Carries the handle's bearing, the door lock and the panel of a switch. Places are (mm forward of the mounting face, height).

- Four M8 pillars: (136 and 20, 461 and 187).
- Handle bearing, a 40 mm steel boss joined on: (60, 350).
- Handle stops, 16 mm square steel blocks joined to the rear: (108, 306), (25, 385). The handle's 160 N·m acts on them at about 48 mm: 3.3 kN.
- Panel's M6 studs: (60, 215), (60, 300), (148, 215), (148, 380).
- Door shaft, 25 mm, guided: (105, 120). Its M10 detent: (105, 72).
- Button, 25 mm, guided: (124, 244). Its 30 mm collar stops behind the plate.
- Rocker shaft, 20 mm, passes free: (130, 435).
- Door feeler's 8 mm post (52, 66) and 6 mm spring pin (88, 78), both pressed in.
- The panel's side wall is at 169.
- Indoors; 2,000 a year.

The handle's full torque ends here, so the stops and the handle's bearing belong on the same plate. The 3.3 kN on a stop and the reaction at the boss then balance within it. Only the torque goes on to the pillars: 160 / (4 × 0.149 m) = 270 N each.

It is laser-cut from 5 mm S235, which welds well to the boss and the blocks, and zinc plated afterwards. A 40.1 mm hole locates the boss before welding.

The other holes follow their tasks. Door shaft and button are guided in 25.5 mm holes, and the button's 30 mm collar cannot pass. The rocker shaft has its bearings elsewhere, so its hole is 22 mm and does not touch it. The feeler's post has a reamed 8 mm seat, and the detent screws into an M10 thread.

Pillars and studs get clearance holes of 9 and 6.6 mm. The plate runs down to height 57 to reach the detent and the feeler's post, and it stops 7 mm short of the panel's side wall.

CAD program (build123d, mm):

```python
"""Front plate.

x is minus the distance forward of the mounting face and y is the height; the rear lies on z = 0, and z runs toward the panel.
"""

from math import cos, radians, sin
from build123d import *

CUT = Mode.SUBTRACT
CLEAR = {4: 4.5, 5: 5.5, 6: 6.6, 8: 9, 10: 11, 12: 13.5}
PLATE = 5
ROCKER = (-130, 435)
PORT = (-60, 350)
DOOR = (-105, 120)
BUTTON = (-124, 244)
CATCH_SPAN = 52
CAGE_X = (-146, -9)
PILLARS = ((-136, 461), (-136, 187), (-20, 187))
REAR_PILLAR = (-20, 461)
STUDS = ((PORT[0], 215), (PORT[0], 300), (-148, 215), (-148, 380))
DETENT_R = 48
FEELER_POST = (-52, 66)
FEELER_EYE = (-36, 78)


def polar(at, r, angle):
    return at[0] + r * cos(radians(angle)), at[1] + r * sin(radians(angle))


FEELER_ANCHOR = polar(FEELER_EYE, CATCH_SPAN, 180)
DETENT = polar(DOOR, DETENT_R, 270)
HANDLE_BOSS = [(40, 20.5)]


def outline(*corners, mode=Mode.ADD):
    """Draws a polygon in the open sketch; a corner's third number is its radius."""
    with BuildSketch() as shape:
        turning = sum(a[0] * b[1] - a[1] * b[0] for a, b in zip(corners, corners[1:] + corners[:1]))
        Polygon(*[c[:2] for c in corners][:: 1 if turning > 0 else -1], align=None)
        for x, y, radius in (c for c in corners if len(c) == 3):
            fillet(shape.vertices().sort_by_distance((x, y, 0))[0], radius)
    add(shape.sketch, mode=mode)


def holes(d, *places):
    for place in places:
        with Locations(place):
            Circle(d / 2, mode=CUT)


with BuildPart() as plate:
    with BuildSketch():
        outline((-162, 57, 3), (-42, 57, 3), (CAGE_X[1], 170, 3), (CAGE_X[1], 475, 3), (-162, 475, 3))
        holes(CLEAR[8], *PILLARS, REAR_PILLAR)
        holes(CLEAR[6], *STUDS)
        holes(22, ROCKER)
        holes(25.5, DOOR, BUTTON)
        holes(HANDLE_BOSS[0][0] + 0.1, PORT)
        holes(10, DETENT)
        holes(8, FEELER_POST)
        holes(6, FEELER_ANCHOR)
    extrude(amount=PLATE)

result = plate.part
```
